A robot's counterbalance needs a housing for three nested compression springs, which push on its front end with up to 32 kN while a rod pulls through it; 400 are made a year. Take as datum the point where the spring axis (z, forward) crosses the pivot axis. The pivot's flange, 150 mm across with a 60 mm spigot and six M12 screws on 116 mm, bolts on 165 mm to one side. The springs are 280, 222 and 171 mm outside, of 23.8, 20.6 and 15.9 mm wire, and end at z = 380, 368 and 356. Their rear plate is 282 mm across and comes back to z = -203 with its screw, in front of a lid with six M10 bolts on 316 mm. A guide tube 62 mm across is pressed in from z = 412 to 356, and the column's wall stands 190 mm from the spring axis.

The pull runs 165 mm from the mounting pad, so the pad sees 32 × 0.165 = 5.3 kNm. Two of the M12 lie on the axis about which it tilts, and the other four, 50 mm from it, take about 26 kN each. Threads under that load want iron, and stepped seats inside a closed end want a core. Hence a sand casting in ductile iron.

The wall carries only some 4 MPa, so pouring decides its thickness: 8 mm at the front and 12 mm from z = 90 back, where the bore of 290 mm clears the spring plate by 4 mm. A raised band, 340 mm across, ties the pad into the barrel.

The head is 20 mm thick. Its three steps give each spring a seat and a short pilot that keeps it centred. The guide's boss is bored from the front, and the rear is faced at z = -205, just behind the plate's last position. Six ribs along the outside take the lid's bolts, and a side boss takes an M10 lifting eye.

CAD program (CadQuery, mm):

```python
"""Canister."""

import math
import cadquery as cq

STOCK = 3  # machining allowance on castings
LEAD = 0.8  # lead-in of bored seats
PITCH = {3: 0.5, 4: 0.7, 5: 0.8, 6: 1, 8: 1.25, 10: 1.5, 12: 1.75, 16: 2, 20: 2.5}
TAP_DRILL = {3: 2.5, 4: 3.3, 5: 4.2, 6: 5, 8: 6.8, 10: 8.5, 12: 10.2, 16: 14, 20: 17.5}
POINT = 0.3  # height of a 118 degree drill point, in diameters
CENTRE = [(0, 0)]


def polar(r, angle):
    return r * math.cos(math.radians(angle)), r * math.sin(math.radians(angle))


def circle_of(diameter, count, start=None):
    """Spots on a pitch circle, straddling the x axis unless a start angle is given."""
    start = 180 / count if start is None else start
    return [polar(diameter / 2, start + k * 360 / count) for k in range(count)]


def face(origin, normal, across=(1, 0, 0)):
    """A plane whose normal points out of the metal."""
    return cq.Plane(origin, across, normal)


def spin(points, on, spots=CENTRE):
    tool = cq.Workplane("XZ").polyline(points).close().revolve(360, (0, 0, 0), (0, 1, 0)).val()
    return cq.Workplane(on).pushPoints(spots).eachpoint(lambda loc: tool.moved(loc), True)


def tapped(on, spots, size, length, depth=None):
    d = TAP_DRILL[size]
    depth = depth or length + 4 * PITCH[size]
    return spin([(0, 1), (size / 2, 1), (size / 2, -length), (d / 2, -length), (d / 2, -depth), (0, -depth - POINT * d)], on, spots)


def bore(on, diameter, depth):
    """A bored seat with its lead-in, from a machined face."""
    r = diameter / 2
    return spin([(0, -depth), (r, -depth), (r, -LEAD), (r + LEAD + 0.2, 0.2), (0, 0.2)], on)


CAN_RADIUS = 157
CAN_WALL = 8
CAN_REAR = -205
CAN_FRONT = 400
CAN_HEAD = 20
CAN_SPOTS = circle_of(2 * CAN_RADIUS + 2, 6, 0)
CAN_PAD = face((0, -165, 0), (0, -1, 0))
TRUNNION_SPOTS = circle_of(116, 6, 0)
GUIDE_SEAT = (62, 56)
CAN_TAIL, CAN_NOSE = face((0, 0, CAN_REAR), (0, 0, -1)), face((0, 0, CAN_FRONT + 12), (0, 0, 1))
CAN_BOSS = CAN_NOSE.origin.z - GUIDE_SEAT[1]
CAN_EYE = face((172, 0, -50), (1, 0, 0), (0, 1, 0))

SPRINGS = {"Outer spring": (280, 23.812, 9, 510), "Middle spring": (222, 20.637, 10, 370), "Inner spring": (171, 15.875, 12.5, 355)}  # outside, stock wire, coils, how far pressed as drawn
SPRING_STEP = 12
SPRING_PILOTS = [round(outside - 2 * wire - 1.5) for outside, wire, _, _ in SPRINGS.values()]

top = CAN_NOSE.origin.z + STOCK
shell = (
    cq.Sketch()
    .polygon([
        (0, CAN_REAR - STOCK), (CAN_RADIUS, CAN_REAR - STOCK), (CAN_RADIUS, -36), (170, -30), (170, 30), (CAN_RADIUS, 36),
        (CAN_RADIUS, CAN_FRONT - 14), (CAN_RADIUS - 14, CAN_FRONT), (48, CAN_FRONT), (44, top), (0, top), (0, CAN_REAR - STOCK),
    ])
    .vertices("not <X")
    .fillet(STOCK)
)
casting = cq.Workplane("XZ").placeSketch(shell).revolve(360, (0, 0, 0), (0, 1, 0))
ribs = (
    cq.Workplane("XY", origin=(0, 0, CAN_REAR - STOCK))
    .pushPoints(CAN_SPOTS)
    .circle(11)
    .extrude(CAN_FRONT - 20 - CAN_REAR)
)  # ribs that take the lid's bolts
pad = cq.Workplane(CAN_PAD).workplane(offset=-50).circle(78).extrude(50 + STOCK)
eye = cq.Workplane(CAN_EYE).circle(15).extrude(-20)
casting = casting.union(ribs).union(pad).union(eye)

inner, head = CAN_RADIUS - CAN_WALL, CAN_FRONT - CAN_HEAD
steps = [(d / 2 - 1, head - (k + up) * SPRING_STEP) for k, d in enumerate(SPRING_PILOTS) for up in (0, 1)]  # each spring has a seat and a pilot
cavity = (
    cq.Workplane("XZ")
    .polyline([
        (0, CAN_REAR - 5), (inner - 4, CAN_REAR - 5), (inner - 4, 90), (inner, 110), (inner, head - 6), (inner - 6, head),
        *steps, (58, steps[-1][1]), (55, CAN_BOSS),
        (GUIDE_SEAT[0] / 2 - STOCK, CAN_BOSS), (GUIDE_SEAT[0] / 2 - STOCK, CAN_FRONT + 40), (0, CAN_FRONT + 40),
    ])
    .close()
    .revolve(360, (0, 0, 0), (0, 1, 0))
)
casting = casting.cut(cavity)

result = (
    casting
    .cut(cq.Workplane(CAN_TAIL).circle(175).extrude(STOCK + 1))
    .cut(cq.Workplane(CAN_NOSE).circle(50).extrude(STOCK + 1))
    .cut(bore(CAN_NOSE, GUIDE_SEAT[0], GUIDE_SEAT[1] + 2))
    .cut(cq.Workplane(CAN_PAD).circle(83).extrude(12))
    .cut(bore(CAN_PAD, 60, 6.5))
    .cut(tapped(CAN_TAIL, CAN_SPOTS, 10, 22))
    .cut(tapped(CAN_PAD, TRUNNION_SPOTS, 12, 36, 40))
    .cut(tapped(CAN_EYE, CENTRE, 10, 20, 23))
)
```
